This slide carries a reamer and a plug tube and brings either into line. Datum: reamer axis; x forward from the housing's face.

- Pocket: x 0 to 14, 12 mm up and down, corners R3.5, from 36.3 mm near to 38.5 mm far. Its floor begins at x 10.7; behind that it is open below for the stud. Travel: 28 mm far, 0.3 near.
- Quill: 17.95 mm, on the axis. Its 4.8 mm stud, at x 4, hangs 30° to the near side when latched. It turns straight down, then moves 4 forward or out rearward. An M4 x 9 ball plunger at x 4 holds it from the near side.
- Tube: 7.16 mm, rim 7.8 x 1, 28 mm near. It enters from behind and must stay where it is put; its rim pulls forward with 200 N.
- Feeler: fork 5.3 x 2.6 mm, barbs 6.5 wide, 13.4 near, 10.5 up. Barbs stop at x 7; its tail and spring reach back to x 1.
- Magnet 3 x 2 mm: 7.5 far, 9 up, rear face.

Gritty; 25 yearly.

Everything slides here, so I mill 6061-T6 and hard anodise it. The pocket less its travel leaves 46.5 mm of length. The block is 23.84 mm high and 13.67 mm thick, with 0.08 mm of play above, below and in front, and 0.25 mm behind, all before anodising.

Bores, top and bottom faces and the stud's gate are cut from the rear in one set-up, so they stay parallel. The gate is 5 mm wide. Straight down it runs to x 10.4; towards the latched side it stops at x 6.7, and that step keeps the quill from moving forward.

Once anodised, the tube's bore is 7.2 mm and its groove 8.8 mm. The groove takes a 7 x 1 O-ring, squeezed 0.18 mm, which holds the tube by friction. An 8.2 mm counterbore stops its rim: 200 / 7.1 = 28 MPa.

The bores leave room for the anodising. A usual hard coat of 0.05 mm grows 0.025 mm out of each face, so it would close a quill's bore of 18 mm to 17.95 mm, with no play left, and a tube's bore of 7.2 mm to 7.15 mm, 0.01 mm too small for the tube. I therefore mill both bores and the ring's groove 0.05 mm larger, to 18.05, 7.25 and 8.85 mm, and they come out at 18, 7.2 and 8.8 mm under that coat. That leaves the quill 0.05 mm of play and the tube 0.04 mm.

The plunger goes in from the near end, through the tube's bore. A 5.7 mm slot in the top guides the fork, and a 9 mm chamber behind it catches the barbs.

The model, in build123d:

```python
"""Shuttle. Drawn about the reamer's axis; the tube lies on the near side, -y. The housing's face, x 0 in the brief, is x 217 here."""

from build123d import *

LENGTH = 217
PLAY = 0.2  # beside printed faces
LEAD_IN, CHAMFER = 0.4, 0.3  # of printed and of machined fits
GLUE = 0.1  # play in a glued seat
M4 = 4
POCKET_Z, POCKET_X, POCKET_R = (-12, 12), 231, 3.5
SHUTTLE = 28  # travel, and the distance from reamer to tube
SLIDE_PLAY = 0.08  # before hard anodising; the faces are greased
COAT = 0.05  # hard anodising closes a bore by this much, so the fitted ones are milled larger
SHUTTLE_X = (LENGTH + 0.25, POCKET_X - SLIDE_PLAY)
SHUTTLE_Y = (-36, 10.5)
SHUTTLE_Z = (POCKET_Z[0] + SLIDE_PLAY, POCKET_Z[1] - SLIDE_PLAY)
MAGNET_D, MAGNET_L, MAGNET_AT = 3, 2, (7.5, 9)  # closes the reed switch while the reamer is in line
QUILL_D = 18
LATCH = 30
DECLUTCH = 4
STUD_X = 221  # thumb stud under the nose
STUD_D = 4.8
GATE_W = STUD_D + 0.2  # the stud's slot in the shuttle, with a notch that latches it
GATE_X, NOTCH_X = STUD_X + STUD_D / 2 + DECLUTCH, STUD_X + STUD_D / 2 + 0.3
GATE_WAYS = [(0, GATE_X), (LATCH / 2, NOTCH_X), (LATCH, NOTCH_X)]  # degrees to the near side, and the floor's x
DETENT_L = 9
DETENT_Y, DETENT_WAY_D = -QUILL_D / 2 - 0.1, 4.5
DETENT_WAY_Y = DETENT_Y - DETENT_L - 1
TUBE_D = 7.2
TUBE_RIM_L = 1
RIM_SEAT_D = 8.2
RING_GROOVE_D = 8.8
RING_GROOVE_W = 1.5
RING_X = 227
ARC_R = 17
ARC_SWEEP = 128  # from straight below the reamer up the near side
ARC_STEM = Vector(0, 0, -ARC_R).rotate(Axis.X, -ARC_SWEEP)
ARC_TRAVEL = 4.4
FORK_X = (222.4, 236)
FORK_W = 5.3
BARB_L = 1.6
CHAMBER_X, CHAMBER_W, CHAMBER_R = (FORK_X[0] - ARC_TRAVEL, FORK_X[0] + BARB_L), 9, 1.2  # in the shuttle's top
GUIDE_W, GUIDE_Z = FORK_W + 2 * PLAY, 9
CUT = Mode.SUBTRACT
UP = (Align.CENTER, Align.CENTER, Align.MIN)


def barrel(d, start, end, mode=Mode.ADD):
    """A cylinder from one point to another."""
    way = Vector(end) - Vector(start)
    with Locations(Plane(start, z_dir=way)):
        Cylinder(d / 2, way.length, align=UP, mode=mode)


def countersink(d, mouth, way, to_d=0):
    """A cone of 90 degrees, d across at the mouth of a hole that runs that way."""
    with Locations(Plane(mouth, z_dir=way)):
        Cone(d / 2, to_d / 2, (d - to_d) / 2, align=UP, mode=CUT)


def bore(d, mouth, end, lead_in=LEAD_IN):
    """A hole with a chamfered mouth."""
    barrel(d, mouth, end, CUT)
    countersink(d + 2 * lead_in, mouth, Vector(end) - Vector(mouth), d)


rear, front, top = *SHUTTLE_X, SHUTTLE_Z[1]
with BuildPart() as shuttle:
    with BuildSketch(Plane.YZ.offset(rear)):
        with Locations((sum(SHUTTLE_Y) / 2, sum(SHUTTLE_Z) / 2)):
            RectangleRounded(SHUTTLE_Y[1] - SHUTTLE_Y[0], top - SHUTTLE_Z[0], POCKET_R)
    extrude(amount=front - rear)
    chamfer(shuttle.faces().sort_by(Axis.X)[-1].edges(), CHAMFER)
    barrel(MAGNET_D + GLUE, (rear, *MAGNET_AT), (rear + MAGNET_L + GLUE, *MAGNET_AT), CUT)

    # The quill's bore, the gate for its thumb stud, and the detent, which goes in from the near end
    bore(QUILL_D + COAT, (rear, 0, 0), (front, 0, 0), CHAMFER)
    for angle, floor in GATE_WAYS:
        with BuildSketch(Plane.YZ.offset(rear)):
            Rectangle(GATE_W, QUILL_D, -angle, align=(Align.CENTER, Align.MAX))
        extrude(amount=floor - rear, mode=CUT)
    barrel(M4, (STUD_X, DETENT_WAY_Y, 0), (STUD_X, 0, 0), CUT)
    barrel(DETENT_WAY_D, (STUD_X, SHUTTLE_Y[0], 0), (STUD_X, DETENT_WAY_Y, 0), CUT)

    # The tube's bore
    barrel(TUBE_D + COAT, (rear, -SHUTTLE, 0), (front, -SHUTTLE, 0), CUT)
    barrel(RIM_SEAT_D, (rear, -SHUTTLE, 0), (rear + TUBE_RIM_L, -SHUTTLE, 0), CUT)
    barrel(RING_GROOVE_D + COAT, (RING_X - RING_GROOVE_W / 2, -SHUTTLE, 0), (RING_X + RING_GROOVE_W / 2, -SHUTTLE, 0), CUT)

    # The depth arc's guide, and the chamber that its barbs catch in
    with BuildSketch(Plane.XY.offset(GUIDE_Z)):
        with Locations((sum(CHAMBER_X) / 2, ARC_STEM.Y)):
            RectangleRounded(CHAMBER_X[1] - CHAMBER_X[0], CHAMBER_W, CHAMBER_R)
            Rectangle(front - rear, GUIDE_W, align=(Align.MIN, Align.CENTER))
    extrude(amount=top - GUIDE_Z, mode=CUT)

result = shuttle.part
```
